The hook of a strong tension spring, bent from 9 mm wire, pulls on a crank pin with 800 to 2,200 N, and this part lies between them so that the pin can turn while the hook stands still. The pin is 17.94 mm in diameter and 28.7 long between the crank's 28 mm boss and a 24 mm head, and the hook's plane must stay 18.5 from the boss, or the spring's coils would come too near the crank. The pin makes one turn per operation, at up to 140 rad/s as the spring lets go; the place is greased, and 1,500 are needed a year.

This is a plain bearing with a groove, so I turn it from phosphor bronze, which runs well on a greased steel pin.

The bore is 18 mm and the length 28.3, which leaves 0.4 of end play. At full pull the bearing pressure averages 2,200 / (18 × 28.3) = 4.3 MPa, and the sliding speed peaks at 140 × 9 mm = 1.3 m/s, but only for an instant.

The hook sits in a groove with 45° flanks and a floor 3.8 wide. A 9 mm wire then rests on the floor with only hundredths of a millimetre to the flanks, so it can't wander sideways. The rims are 32 across, and 3 mm of bronze remain under the groove.

The groove is not in the middle. A neck of 24 mm diameter reaches towards the crank and holds the hook's plane 18.5 from the boss. It is slimmer than the rims because nothing but the pin loads it.

CAD program (FreeCAD, mm):

```python
"""Spring sheave. Lies in the closing spring's hook, at z = 0, while the crank pin turns in it."""

import FreeCAD as App
import Part
from FreeCAD import Vector

THROW_Y = -173
CLOSING_SPRING_Y = -215.5
CHEEK_T = 12
THROW_SEAT = 30
CLOSING_SEAT = 3.8  # the groove's floor; a 9 mm wire rests on it, 0.03 clear of each flank
SHEAVE_D, SHEAVE_NECK, SHEAVE_BORE, SHEAVE_HALF, SHEAVE_PLAY = 32, 24, 18, 10, 0.2
THROW_FACE = CHEEK_T / 2 - THROW_SEAT
SHEAVE_OUT = THROW_Y + THROW_FACE - CLOSING_SPRING_Y


def turned(profile):
    """Revolves (radius, height) corners about z."""
    points = [Vector(x, 0, z) for x, z in profile]
    face = Part.Face(Part.makePolygon(points + points[:1]))
    return face.revolve(Vector(0, 0, 0), Vector(0, 0, 1), 360)


def waist(shaft_d, neck_d, middle, wide):
    """The corners of a seat for a spring's hook in a turned profile."""
    slope = (shaft_d - neck_d) / 2
    return [(shaft_d / 2, middle - wide / 2 - slope), (neck_d / 2, middle - wide / 2), (neck_d / 2, middle + wide / 2), (shaft_d / 2, middle + wide / 2 + slope)]


bore, neck, r, foot = SHEAVE_BORE / 2, SHEAVE_NECK / 2, SHEAVE_D / 2, SHEAVE_PLAY - SHEAVE_OUT
sheave = turned([(bore, foot), (neck, foot), (neck, -SHEAVE_HALF), (r, -SHEAVE_HALF), *waist(SHEAVE_D, SHEAVE_NECK, 0, CLOSING_SEAT), (r, SHEAVE_HALF), (bore, SHEAVE_HALF)])

# the corner between neck and sheave
corner = [
    e for e in sheave.Edges
    if isinstance(e.Curve, Part.Circle)
    and abs(e.Curve.Radius - neck) < 1e-6
    and abs(e.Curve.Center.z + SHEAVE_HALF) < 1e-6
]
sheave = sheave.makeFillet(1, corner)

result = sheave
Part.show(result)
```
